Two of these join the side plates of a robot's frame and form the end walls of its battery bay, so 200 are needed a year. Datum: robot's centre plane, top of the floor, middle of the bay.
- The side plates' inner faces are at x = ±154. Each offers M5 countersunk holes at heights 23, 88 and 153.
- The battery's face is 82 from the bay's middle, with 3 mm of pressed foam on it. Motors begin at 96.
- The battery's top is at 170, with 3 mm of pressed foam under the straps that cross it. Straps, plug holder and electronics tray fix down with M5 screws at x = ±45, ±98 and 135.
- The lid under the battery hangs on M4 screws that come up through the floor at x = 0, ±70 and ±140.

The battery weighs 15.5 kg and may jolt at 3 g, which puts up to 456 N on one wall. The inside is dry.

Between foam at 85 and motors at 96 there are 11 mm, so I use 10 mm plate. 6061-T6 holds threads well, and an M5 hole in its edge keeps 2.5 mm each side.

The wall is 308 long and 173 high, which sets the straps exactly 3 mm above the battery. It is laser-cut; the ends are then milled, because they set the frame's width and squareness.

Two windows of 116 × 120 take out 0.74 kg. What stays is a 28 mm strip below, 25 above, and uprights of 24 and 26 mm. Even with the 456 N at the middle of the lower strip alone, bending is 35,000 / 467 = 75 N/mm².

Threads are M5, 14 deep in the ends and 12 in the top, and M4, 13 deep below. The top row also has a hole at x = −135, so the part fits either way round.

The part in build123d (millimetres):

```python
"""Cross member. A wall of the battery bay. It stands on the tub's floor, and takes the battery lid's screws.

Drawn lying flat: x is measured from the robot's centre plane, y is the height above the ground, with the floor's top at y = 97,
and z = 0 is the middle of the plate's thickness."""

import math
from build123d import *

PITCH = {3: 0.5, 4: 0.7, 5: 0.8, 6: 1, 8: 1.25, 12: 1}
TUB_X = 166
TUB_Z = 94
TUB_T = 3
PLATE_T = 8
FRAME_GAP = 1
TUB_IN, TUB_FLOOR = TUB_X - TUB_T, TUB_Z + TUB_T
PLATE_OUT = TUB_IN - FRAME_GAP
PLATE_IN = PLATE_OUT - PLATE_T
CROSS_T, CROSS_Y, CROSS_TOP, CROSS_SCREWS_Z = 10, 90, 270, (120, 185, 250)  # cross members
STRAP_X = 45
BAY_SCREWS = [(x, y) for y in (-CROSS_Y, CROSS_Y) for x in range(-140, 141, 70)]
PLUG_X = 135
MOUNT_X = 98


def on_front(y, points):
    return [Pos(x, y, z) * Rot(90, 0, 0) for x, z in points]


def on_back(y, points):
    return [Pos(x, y, z) * Rot(-90, 0, 0) for x, z in points]


def on_side(x, points, way):
    return [Pos(x, y, z) * Rot(0, 90 * way, 0) for y, z in points]


def both_sides(half):
    """A whole outline from its half at x > 0."""
    return [*half, *((-p[0], *p[1:]) for p in reversed(half))]


def outline(points):
    """A face through corners (x, y) or (x, y, radius)."""
    spans = []
    for before, here, after in zip([points[-1], *points], points, [*points[1:], points[0]]):
        at = Vector(*here[:2])
        if len(here) < 3:
            spans.append((at, None, at))
            continue
        u, v = ((Vector(*p[:2]) - at).normalized() for p in (before, after))
        half = math.radians(u.get_angle(v)) / 2
        back = here[2] / math.tan(half)
        spans.append((at + u * back, at + (u + v).normalized() * (here[2] / math.sin(half) - here[2]), at + v * back))
    edges = []
    for (start, crown, end), following in zip(spans, [*spans[1:], spans[0]]):
        if crown is not None:
            edges.append(Edge.make_three_point_arc(start, crown, end))
        if (following[0] - end).length > 1e-6:
            edges.append(Edge.make_line(end, following[0]))
    face = Face(Wire(edges))
    return face if face.normal_at().Z > 0 else -face


def turned(profile):
    """A solid about z from its corners (radius, z) or (radius, z, fillet)."""
    return Solid.revolve(Plane.XZ * outline(profile), 360, Axis.Z)


def drill(places, d, depth, sink=0, counterbore=None, point=False):
    """Holes; sink is a 90 degree countersink's diameter and counterbore a (diameter, depth)."""
    mouth = [(d / 2, 1)]
    if sink:
        mouth = [(sink / 2, 1), (sink / 2, 0), (d / 2, (d - sink) / 2)]
    if counterbore:
        mouth = [(counterbore[0] / 2, 1), (counterbore[0] / 2, -counterbore[1]), (d / 2, -counterbore[1])]
    tool = turned([(0, 1), *mouth, (d / 2, -depth), (0, -depth - 0.18 * d * point)])
    add([place * tool for place in places], mode=Mode.SUBTRACT)


def tap(places, m, depth):
    """Blind threads, drilled three pitches deeper."""
    drill(places, m, depth)
    drill(places, round(m - PITCH[m] + 0.01, 1), depth + 3 * PITCH[m], point=True)


with BuildPart() as member:
    with BuildSketch():
        add(outline(both_sides([(PLATE_IN, TUB_FLOOR), (PLATE_IN, CROSS_TOP)])))
        with Locations((-PLATE_IN / 2 + 7, CROSS_SCREWS_Z[1]), (PLATE_IN / 2 - 7, CROSS_SCREWS_Z[1])):
            RectangleRounded(116, 120, 15, mode=Mode.SUBTRACT)
    extrude(amount=CROSS_T / 2, both=True)
    for way in (-1, 1):
        tap(on_side(way * PLATE_IN, [(z, 0) for z in CROSS_SCREWS_Z], way), 5, 14)
        tap(on_back(CROSS_TOP, [(way * x, 0) for x in (STRAP_X, MOUNT_X, PLUG_X)]), 5, 12)
    tap(on_front(TUB_FLOOR, [(x, 0) for x, y in BAY_SCREWS if y > 0]), 4, 13)

result = member.part
```
